Needed: 400 covers a year for the belt room at the back of a robot's elbow. The cover also holds a steel tube that keeps a welding torch cable away from turning parts.

Measure from the roll axis. The housing's rim follows an arc of 55 mm radius about this axis and one of 52 mm about a point 117 mm to the side, joined by straight tangents. Six M4 threads lie in it: three at 49.5 mm from the axis, above, below and on the side away from the second centre; three at 46.5 mm from the second centre, above, below and on its outer side. A 1 mm rubber gasket lies between.

The tube is mild steel, 27 mm outside and 190 mm long. It stands square to the cover on the roll axis and points into the housing. The cable can push its free end sideways with 50 N. Sealing is IP54.

The cover has to seal a flat rim and keep a long tube upright. Mild steel suits both, because the tube can be welded straight in. An aluminium cover would need a separate clamp for it.

The plate is 4 mm thick and laser cut to the rim's outline, about 224 × 110 mm. A 27.2 mm hole on the roll axis takes the tube with 0.1 mm all round, which centres it for welding. It doesn't hold the tube square: in a plate only 4 mm thick, that play lets the free end lean about 8 mm, so a jig has to hold the tube square to the plate until it is welded. Powder coating follows the weld, so the seam is covered too.

A 50 N push at the tube's end gives 50 × 0.19 = 9.5 N m at the plate. The screws above and below the tube are 99 mm apart, so that adds about 96 N to one of them, little for an M4. All six holes are 4.5 mm. The plate stays flat, without a flange or bend, so the gasket is pressed along the whole rim.

The part in build123d (millimetres):

```python
"""Rear plate."""

import math
from collections import namedtuple
from build123d import *

CLEAR = {3: 3.4, 4: 4.5, 5: 5.5, 6: 6.6, 8: 9, 10: 11, 12: 13.5, 16: 17.5}


def polar(radius, angle):
    return radius * math.cos(math.radians(angle)), radius * math.sin(math.radians(angle))


BELT_PITCH = 5
Belt = namedtuple("Belt", "driven driver teeth")
BELT_J4 = Belt(44, 30, 84)


def pitch_radius(teeth):
    return teeth * BELT_PITCH / (2 * math.pi)


def centres(belt):
    """The distance between the pulleys at which the belt is taut."""
    big, small, span = pitch_radius(belt.driven), pitch_radius(belt.driver), belt.teeth * BELT_PITCH / 2
    for _ in range(20):
        a = math.asin((big - small) / span)
        span = (belt.teeth * BELT_PITCH - big * (math.pi + 2 * a) - small * (math.pi - 2 * a)) / (2 * math.cos(a))
    return span


BELT_CASE_WALL = 11
J4_SPAN = centres(BELT_J4)
BELT_CASE = [(0, 0, 55), (J4_SPAN, 0, 52)]
REAR_PLATE_T, GUIDE_PLAY = 4, 0.2
GUIDE_D = 27
REAR_SCREWS = [Pos(x + dx, dy) for (x, _, r), angles in zip(BELT_CASE, ((90, 180, 270), (90, 0, 270))) for dx, dy in (polar(r - BELT_CASE_WALL / 2, a) for a in angles)]


def tangents(circles, inset=0):
    """The arcs of an outline that runs anticlockwise round circles (x, y, radius; minus for a hollow): x, y, radius, first angle, sweep."""
    ways = [math.atan2(b[1] - a[1], b[0] - a[0]) - math.acos((a[2] - b[2]) / math.dist(a[:2], b[:2])) for a, b in zip(circles, [*circles[1:], circles[0]])]
    return [(x, y, r - inset, ways[k - 1], (ways[k] - ways[k - 1]) % math.tau - math.tau * (r < 0)) for k, (x, y, r) in enumerate(circles)]


def outline(circles, inset=0):
    if len(circles) == 1:
        return Face(Wire.make_circle(circles[0][2] - inset, Plane(origin=circles[0][:2])))
    arcs = [[Vector(x + r * math.cos(a + sweep * t), y + r * math.sin(a + sweep * t)) for t in (0, 0.5, 1)] for x, y, r, a, sweep in tangents(circles, inset)]
    return Face(Wire([edge for a, b in zip(arcs, [*arcs[1:], arcs[0]]) for edge in (Edge.make_three_point_arc(*a), Edge.make_line(a[2], b[0]))]))


def holes(places, d):
    """Round holes in the sketch."""
    with Locations(places):
        Circle(d / 2, mode=Mode.SUBTRACT)


with BuildPart() as plate:
    with BuildSketch():
        add(outline(BELT_CASE))
        holes([Pos()], GUIDE_D + GUIDE_PLAY)
        holes(REAR_SCREWS, CLEAR[4])
    extrude(amount=REAR_PLATE_T)

result = plate.part
```
